This is the top plate of a robot's round base, and it carries the lifting mast. Positions are x, y in mm from the base's centre, front at −y. Below stand six posts with M6 threads at (±95, −85), (±222, 30), (±165, 145), and two spring posts, also M6, at (±138, 62). The mast foot brings M6 screws from above at (±70, ±40) and up to 90 N m of tilt. A cover's flange lies flat on the plate beyond radius 224 and curves up just inside it; its M3 screws pass through at radius 236, at 32° and 140° either side of the front. Four electronic units need M4 threads at (±61, 122), (±56, −125), (135, 41), (135, −81), (−135, 41), (−135, −91). Cables rise in 32 mm grommets at (±110, 100) and (−82, −116). Cooling air must pass front and rear. The shell's inside radius is 247. Weight here is welcome as ballast. 100 a year.

Ballast is welcome and the mast needs threads, so the deck is 6.35 mm mild steel, laser-cut, then drilled, tapped and powder-coated. It weighs about 9 kg. Tapped straight through, the plate gives the mast's M6 screws slightly more than one diameter of thread. At 90 N m over an 80 mm spacing, two screws share 1,125 N, about 560 N each.

The outer posts lie under the cover's flange and its bend, so their screws are countersunk; the other post screws and the spring screws are the same kind. Their heads go 3.4 mm deep and leave 2.9 mm of plate below.

The radius is 243 mm, which leaves 4 mm to the shell and 5.3 mm of steel outside the M3 holes. Nine slots of 36 × 8 mm at the front and nine at the rear let air through, with 8 mm bars between them.

CAD program (build123d, mm):

```python
"""Deck."""

from functools import cache
from build123d import *

BASE_R = 250
PLATE_T = 6.35  # steel plates of the frame
DECK_TOP = 281
DECK_Z = DECK_TOP - PLATE_T
POSTS = [(s * x, y) for x, y in ((95, -85), (222, 30), (165, 145)) for s in (1, -1)]
BLOCK_ANGLES = (-32, 32, -140, 140)
BLOCK_R = 236
SWING_X = 138
SPRING_Y = 62
SKIRT_T = 3
TUBE_WALL = 3
FOOT_SCREWS = [(x, y) for x in (70, -70) for y in (40, -40)]
PANEL_T = 3.04
METRIC = {2: (0.4, 2.2, 4.2, 3.8, 1.5), 2.5: (0.45, 2.9, 4.8, 4.5, 2), 3: (0.5, 3.4, 5.8, 5.5, 2.5), 4: (0.7, 4.5, 7.5, 7, 3), 5: (0.8, 5.5, 9, 8.5, 4), 6: (1, 6.6, 11, 10, 5), 8: (1.25, 9, 14, 13, 6)}
UP = (0, 0, 1)
CUT = Mode.SUBTRACT


def spot(point, way=UP):
    """A place on a face; way points out of the material."""
    return Location(Plane(point, z_dir=way))


def half_section(points, edge=0.3):
    """The half section (radius, z) of a round piece, with a lead-in chamfer on each outside corner."""
    points = [p for k, p in enumerate(points) if p != points[k - 1]]
    turn, out = sum(a[0] * b[1] - a[1] * b[0] for a, b in zip(points, points[1:] + points[:1])), []
    for k, p in enumerate(points):
        a, b = Vector(p) - Vector(points[k - 1]), Vector(points[(k + 1) % len(points)]) - Vector(p)
        sharp = p[0] > 0 and a.cross(b).Z * turn > 0 and abs(a.dot(b)) < 1e-6 and min(a.length, b.length) >= 2.9 * edge > 0
        out += [Vector(p) - a.normalized() * edge, Vector(p) + b.normalized() * edge] if sharp else [Vector(p)]
    return Face(Wire.make_polygon([(v.X, 0, v.Y) for v in out]))


def round_body(points, edge=0):
    return Solid.revolve(half_section(points, edge), 360, Axis.Z)


def tube(bore, outside, z0, z1):
    return [(bore / 2, z0), (outside / 2, z0), (outside / 2, z1), (bore / 2, z1)]


def sink(places, points):
    tool = round_body(points)
    add([at * tool for at in places], clean=False, mode=CUT)


def drilled(places, d, depth, above=0.0):
    sink(places, tube(0, d, -depth, above))


def cleared(places, d, depth, counterbore=0.0):
    """Clearance holes for screws of size d; the head bears on the place, under so much counterbore."""
    hole, head = METRIC[d][1] / 2, METRIC[d][2] / 2
    sink(places, [(0, -depth), (hole, -depth), (hole, 0), *([(head, 0), (head, counterbore)] if counterbore else []), (0, counterbore)])


def countersunk(places, d, depth):
    hole, head = METRIC[d][1] / 2, 1.12 * d
    sink(places, [(0, -depth), (hole, -depth), (hole, hole - head), (head + 0.5, 0.5), (0, 0.5)])


def ears(x):
    return [spot((s * (x / 2 + 6), 0, 2)) for s in (1, -1)]


def posts(z, way=UP):
    return [spot((x, y, z), way) for x, y in POSTS]


def spring_screws():
    return [spot((s * SWING_X, SPRING_Y, DECK_TOP)) for s in (1, -1)]


def skirt_screws():
    return [Rot(0, 0, a - 90) * Pos(BLOCK_R, 0, DECK_TOP + SKIRT_T) for a in BLOCK_ANGLES]


DECK_UNITS = {
    "Computer": ((110, 66, 58), Pos(0, 122, DECK_TOP), "embedded computer, 12 cores, 64 GB, 12 V 60 W, with fan", 1100),
    "Ethernet switch": ((100, 56, 26), Pos(0, -125, DECK_TOP), "Ethernet switch, 5 ports, 12 V 3 W", 240),
    "Lift driver": ((110, 56, 38), Pos(135, -20, DECK_TOP) * Rot(0, 0, 90), "servo driver 48 V 20 A with Ethernet and brake output", 380),
    "Converter": ((120, 60, 42), Pos(-135, -25, DECK_TOP) * Rot(0, 0, 90), "DC converter 48 V to 24 V 25 A with enable input, and 12 V 10 A", 780)}
DECK_WAYS = [(-110, 100), (110, 100), (-82, -116)]
DECK_VENTS_Y = 181
BUSHES = {"Chassis": (20, PLATE_T), "Deck": (32, PLATE_T), "Loop": (18, TUBE_WALL), "Panel": (12, PANEL_T)}  # cable grommets: diameter of the hole, thickness of the wall


def unit_screws(units):
    return [at * p for case, at, *_ in units.values() for p in ears(case[0])]


@cache
def make_deck():
    with BuildPart() as deck:
        with BuildSketch(Plane.XY.offset(DECK_Z)):
            Circle(BASE_R - 7)
            with Locations(*DECK_WAYS):
                Circle(BUSHES["Deck"][0] / 2, mode=CUT)
            with Locations((0, DECK_VENTS_Y), (0, -DECK_VENTS_Y)), GridLocations(16, 0, 9, 1):  # air for the computer and the converter
                SlotOverall(36, 8, 90, mode=CUT)
        extrude(amount=PLATE_T)
        top = lambda places: [spot((p.position.X, p.position.Y, DECK_TOP)) for p in places]
        countersunk(posts(DECK_TOP), 6, PLATE_T)
        countersunk(spring_screws(), 6, PLATE_T)
        cleared(top(skirt_screws()), 3, PLATE_T)
        drilled([spot((x, y, DECK_TOP)) for x, y in FOOT_SCREWS], 6, PLATE_T)
        drilled(top(unit_screws(DECK_UNITS)), 4, PLATE_T)
    return deck.part


result = make_deck()
```
